This wheel carries and guides a 16 kg greenhouse robot on two 38 mm steel heating pipes. We need 400 a year.

Measure from the outer face of the driving cap, inboard along the axle. The hub's outside is 54.5 mm across at 3.5 mm and widens evenly to 56 mm at 55 mm. A fixed beam ends at 64 mm. Outboard, the cap has a hexagon 16 mm across flats and 3 mm high, then an M12 stud with a 24 mm washer and a nut.

Left and right cap faces are 708 mm apart, and the pipe centres 630 to 660 mm. The wheels must keep the robot on the pipes when it drifts sideways, with the guiding part outside the pipes. A lamp stands 76 mm ahead of the axle.

Load is 50 N, doubled by jolts, with a peak torque of 1 N m. At 95 rpm the robot should do 0.4 m/s. The air is warm and wet.

At 95 rpm, 0.4 m/s asks for a tread of 80 mm. The flange is 142 mm across, which clears the lamp by 5 mm and reaches about 11 mm below the pipe's centre, so the pipe meets its sloping face and not its edge.

The flange stops the pipe's centre 20.5 mm inboard of the cap face. On pipes at 630 mm the robot can then drift until the other pipe's centre is about 4.5 mm from the tread's inner rim, so it stays on.

At 400 a year a mould pays, and glass-filled nylon doesn't rust. Moulding wants even walls, so tread, web, boss and face are all about 3 mm, with a deep ring-shaped groove between boss and tread. Sixteen ribs back the flange, and every other one runs in toward the washer. They are 1.4 mm thick at the crest and tapered to leave the mould.

The bore follows the hub's taper with 0.1 mm of play, so the wheel slips on easily, and a hexagonal hole takes the torque.

The part in CadQuery (millimetres):

```python
"""Wheel. Origin: on the axle, at the tread's inner rim; z points outboard, and the cap's outer face lies at z = 62.
HUB_X, HUB_CAP_X and WHEEL_X count from the robot's middle."""

import math
import cadquery as cq

FLANGE_D, TREAD_D, WHEEL_W, WHEEL_WALL = 142, 80, 72, 3
TREAD_RISE, THROAT_AT, THROAT_R = 1.2, 56.5, 14
CONE_R, CONE_AT, RIM_AT = 64, 62, 67
WEB_AT, BOSS_R = 20, 31.2
RIBS, LONG_RIB_FROM, RIB_T = 16, 15, 1.4
BEAM_L = 580
BEAM_END = BEAM_L / 2
HEAD_L = 7
HUB_X, HUB_L, HUB_D, HUB_END_D, HUB_EDGE = BEAM_END + HEAD_L, 53.5, 56, 54.5, 2
HUB_CAP_T = 3.5
HEX_AF = 16
WHEEL_X = 292
WHEEL_PLAY = 0.1
HUB_CAP_X = HUB_X + HUB_L
WHEEL_SEAT = HUB_CAP_X + HUB_CAP_T - WHEEL_X


def tan(degrees):
    return math.tan(math.radians(degrees))


def both_sides(half):
    """A closed outline from its right half."""
    return half + [(-u, v) for u, v in reversed(half)]


def round_piece(half):
    """A round piece from its half section (radius, z)."""
    return cq.Workplane("XZ").placeSketch(half).revolve(360, (0, 0, 0), (0, 1, 0))


def hexagon(across_flats, z=0):
    return cq.Workplane("XY").workplane(offset=z).polygon(6, across_flats / math.cos(math.radians(30)))


def hub_seat_r(z):
    """Radius of the wheel's tapered seat on the hub."""
    return (HUB_D + (HUB_END_D - HUB_D) * (z + WHEEL_X - HUB_X - HUB_EDGE) / (HUB_L - HUB_EDGE)) / 2 + WHEEL_PLAY


def wheel_blank():
    """The wheel before its outer face is dished."""
    tread, throat = TREAD_D / 2, (TREAD_D / 2 + TREAD_RISE, THROAT_AT)
    points = [(0, WHEEL_SEAT), (hub_seat_r(WHEEL_SEAT), WHEEL_SEAT), (hub_seat_r(WEB_AT), WEB_AT),
              (tread - WHEEL_WALL - 0.3, WEB_AT), (tread - WHEEL_WALL, 0), (tread, 0), throat, (CONE_R, CONE_AT),
              (FLANGE_D / 2 - 0.1, RIM_AT), (FLANGE_D / 2, WHEEL_W), (0, WHEEL_W)]
    half = (
        cq.Sketch()
        .polygon(points + points[:1])
        .vertices(cq.selectors.NearestToPointSelector((*throat, 0)))
        .fillet(THROAT_R)
        .reset()
        .vertices(cq.selectors.BoxSelector((1, -1, -1), (tread + 1, WEB_AT + 1, 1)))
        .fillet(1)
        .reset()
    )
    return round_piece(half)


def wheel_rib(side):
    """A drafted radial rib from its side view."""
    low, high = min(z for _, z in side), max(z for _, z in side)
    root = RIB_T + 2 * (high - low) * tan(0.55)
    draft = (
        cq.Workplane("YZ")
        .polyline(both_sides([(root / 2, low), (RIB_T / 2, high)]))
        .close()
        .extrude(FLANGE_D, both=True)
    )
    return cq.Workplane("XZ").polyline(side).close().extrude(root, both=True).intersect(draft)


well, web, face = TREAD_D / 2 - WHEEL_WALL, WEB_AT + WHEEL_WALL, WHEEL_SEAT + WHEEL_WALL
throat, rim = (well + TREAD_RISE, THROAT_AT + WHEEL_WALL - 0.6), FLANGE_D / 2 - WHEEL_WALL

# the dish of the outer face, less its ribs
points = [(0, face), (BOSS_R - 1, face), (BOSS_R, web), (well + 0.4, web), throat, (CONE_R - 1, CONE_AT + WHEEL_WALL),
          (rim, RIM_AT + 1.5), (rim + 0.2, WHEEL_W), (0, WHEEL_W)]
dish = round_piece(
    cq.Sketch()
    .polygon(points + points[:1])
    .vertices(cq.selectors.NearestToPointSelector((*throat, 0)))
    .fillet(THROAT_R + WHEEL_WALL)
    .reset()
    .vertices(
        cq.selectors.BoxSelector((1, web - 0.1, -1), (rim, web + 0.1, 1))
        + cq.selectors.BoxSelector((1, face - 0.1, -1), (rim, face + 0.1, 1))
    )
    .fillet(1.5)
    .reset()
)
crest = [(well + 2.5, CONE_AT + 2), (rim + 1, WHEEL_W - 1)]
short_rib = wheel_rib([(well + 1.5, THROAT_AT - 11), *crest, (rim + 1, THROAT_AT - 11)])
# every other rib runs in to the washer
long_rib = wheel_rib([(LONG_RIB_FROM, web - 1), (LONG_RIB_FROM, face - 1), (LONG_RIB_FROM + 1, face + 2), crest[1], (rim + 1, web - 1)])
for i in range(RIBS):
    rib = short_rib if i % 2 else long_rib
    dish = dish.cut(rib.rotate((0, 0, 0), (0, 0, 1), i * 360 / RIBS))

result = wheel_blank().cut(dish).cut(hexagon(HEX_AF + 0.3, WHEEL_SEAT).extrude(WHEEL_WALL))
```
